30,000 actuators a year each need one push rod. It carries 10 kN moving and 18 kN at rest, push or pull, from the front eye to the ball nut, over a stroke of 300 mm. Its outside runs in mud, washing and rain.

Measured rearward from the eye's shoulder, where the rod starts:

- Eye: spigot 23.7 mm, 17 long. It has a round groove at 6 mm, of 5 mm radius and 20.8 mm across its floor, and a 2 mm O-ring at 13 mm in a groove 20.8 mm across. The eye is turned to its angle last, then fixed for good.
- Ball nut: male thread M26 x 1.5, 14 long, ending at a shim whose face is at 349.3 mm.
- Inside, a 23.6 mm guide on the screw's tip slides along the rod.
- Outside, a bush of 30.05 mm bore and a lip seal for a 30 mm rod.

A screw has to fit inside and a seal has to run outside, so the rod is a tube. I take drawn 304 stainless, because mud and washing would soon lift a plating and the rust would cut the seal. It is ground to 29.95 mm, which leaves 0.1 mm in the bush, and polished for the lip.

The 24 mm bore clears the screw's guide by 0.4 mm and squeezes the O-ring from 2 to 1.6 mm. A bevel 1.5 mm long at the front leads the ring in. Behind the M26 thread's mouth just under 2 mm of wall remains: 18,000 N / 174 mm² = 104 MPa, about half of what 304 bears before it yields. The weakest section is the mouth itself, where the bevel outside leaves 1.5 mm. A push goes through it into the shim: 18,000 N / 127 mm² = 142 MPa, about 70% of yield.

At the front, eight jaws press the wall 1.6 mm inward, into the eye's groove. A crimp lets the eye be set at any angle first, which a thread would not. At 18 kN it bears on the groove with 18,000 / 101 = 178 MPa; that has still to be tested.

The part in OpenSCAD (millimetres):

```openscad
// Rod.

$fn = 96;

OVERRUN = 2;         // from each end sensor to the buffer
BUFFER_TRAVEL = 2.2; // and on until the buffer fills the rod's bore
SEAT_X = 50;
PIN_CENTRES = 489;
REAR_EYE_REACH = 21.6;
FRONT_EYE_REACH = 8.4;
// outside, bore and M26 x 1.5 thread
ROD_D = 29.95;
ROD_BORE = 24;
ROD_THREAD = 26;
ROD_THREAD_L = 14;
CRIMP_AT = 6;
CRIMP_R = 5;
CRIMP_DEPTH = 1.6;
CRIMP_JAWS = 8;
REAR_PIN_X = SEAT_X + REAR_EYE_REACH;
FRONT_PIN_X = REAR_PIN_X - PIN_CENTRES;
ROD_END_X = FRONT_PIN_X + FRONT_EYE_REACH;
SHOULDER_X = -21;
BALL_NUT_L = 33;
SHIM_L = 1;
BALL_NUT_X = SHOULDER_X - 0.5 - BUFFER_TRAVEL - OVERRUN - BALL_NUT_L;
ROD_L = BALL_NUT_X - SHIM_L - ROD_END_X;

crimped = true;

thread = ROD_L - ROD_THREAD_L - 3;

// A solid of revolution about z through [diameter, z] points.
module turned(points) {
    rotate_extrude()
        polygon([for (p = points) [p[0] / 2, p[1]]]);
}

// The ring of rod wall that the crimp drives into the eye's groove.
module crimp_bead() {
    rotate_extrude()
        intersection() {
            translate([ROD_BORE / 2 + CRIMP_R - CRIMP_DEPTH, 0])
                circle(r = CRIMP_R);
            translate([0, -CRIMP_R])
                square([ROD_BORE / 2 + 1, 2 * CRIMP_R]);
        }
}

module crimp_jaws() {
    for (i = [0 : CRIMP_JAWS - 1])
        rotate([0, 0, (i + 0.5) * 360 / CRIMP_JAWS])
            translate([ROD_D / 2 + CRIMP_R - CRIMP_DEPTH, 0, 0])
                rotate([90, 0, 0])
                    cylinder(r = CRIMP_R, h = ROD_D, center = true);
}

module rod() {
    difference() {
        union() {
            turned([
                [ROD_BORE, 1.5],
                [ROD_BORE + 1, 0],
                [ROD_D - 1, 0],
                [ROD_D, 0.5],
                [ROD_D, ROD_L - 0.5],
                [ROD_D - 1, ROD_L],
                [ROD_THREAD, ROD_L],
                [ROD_THREAD, thread],
                [ROD_BORE, thread]
            ]);
            if (crimped)
                translate([0, 0, CRIMP_AT]) crimp_bead();
        }
        if (crimped)
            translate([0, 0, CRIMP_AT]) crimp_jaws();
    }
}

rod();
```
